This plate joins the closed end of a pump's bellows to the shaft that moves it, in dry air, and passes 2,650 N between them when the pump stands on its stop. Taking the bellows' end face as datum, the bellows has a flange 101.8 mm across and 5.3 mm thick that must be held airtight, behind it lies a 5 mm ring, 120 mm across, with eight M4 threads on a 110 mm circle, and on the other side stands a 19.9 mm shaft tapped M8. At the stop the plate lands on a pad 38 mm across that stands only 0.9 mm above the floor of a 122.5 mm recess; 2,000 plates are needed a year.

Round and loaded through its centre, the plate is turned from 304 stainless, and the bolt holes are drilled on the mill.

A rim 5.1 mm deep surrounds the 5.3 mm flange, so the screws squeeze the PTFE by 0.2 mm before the ring meets the rim. That seals it without crushing it further.

The shaft sits in a 1 mm deep seat and is held by a countersunk M8 screw from the bellows' side. The countersink takes 4.7 mm, so a 5 mm plate would break through into the seat; 7 mm leaves 1.3 mm between them. The screw sees 2,650/36.6 = 72 MPa.

Eight counterbores, 5.5 mm deep, sink the M4 heads and their lock washers 0.3 mm below the face. Left on the face, they would stand 5.2 mm high and strike the recess floor 0.9 mm away. The 120 mm outside leaves over 1 mm a side in the recess.

CAD program (CadQuery, mm):

```python
"""Shaft plate."""

import cadquery as cq

EDGE = 0.5
M4_CLEAR = 4.5
END_D = 102
END_T = 5.3
PLATE_D = 120
PLATE_T = 7
END_SQUEEZE = 0.2  # the screws squeeze the flange airtight on the plate, by so much before the ring meets the rim
BOLT_CIRCLE, BOLTS, BOLT_SINK_D, BOLT_SINK = 110, 8, 8, 5.5
SHAFT_D = 20
PILOT = 1
SHAFT_CLEAR = 9
SHAFT_SINK_D = 18.32
PLATE_RIM = END_T - END_SQUEEZE

plate = (
    cq.Workplane("XY")
    .circle(PLATE_D / 2)
    .extrude(PLATE_T)
    .faces(">Z")
    .edges()
    .chamfer(EDGE)
    .faces("<Z")
    .workplane()
    .cskHole(SHAFT_CLEAR, SHAFT_SINK_D, 90)
)

rim = (
    cq.Workplane("XY")
    .circle(PLATE_D / 2)
    .circle(END_D / 2)
    .extrude(-PLATE_RIM)
    .faces("<Z")
    .edges()
    .chamfer(EDGE)
)

plate = (
    plate.union(rim)
    .faces(">Z")
    .workplane(origin=(0, 0, PLATE_T))
    .hole(SHAFT_D, PILOT)
    .faces(">Z")
    .workplane(origin=(0, 0, PLATE_T))
    .polarArray(BOLT_CIRCLE / 2, 180 / BOLTS, 360, BOLTS)
    .cboreHole(M4_CLEAR, BOLT_SINK_D, BOLT_SINK)
)

result = plate
```
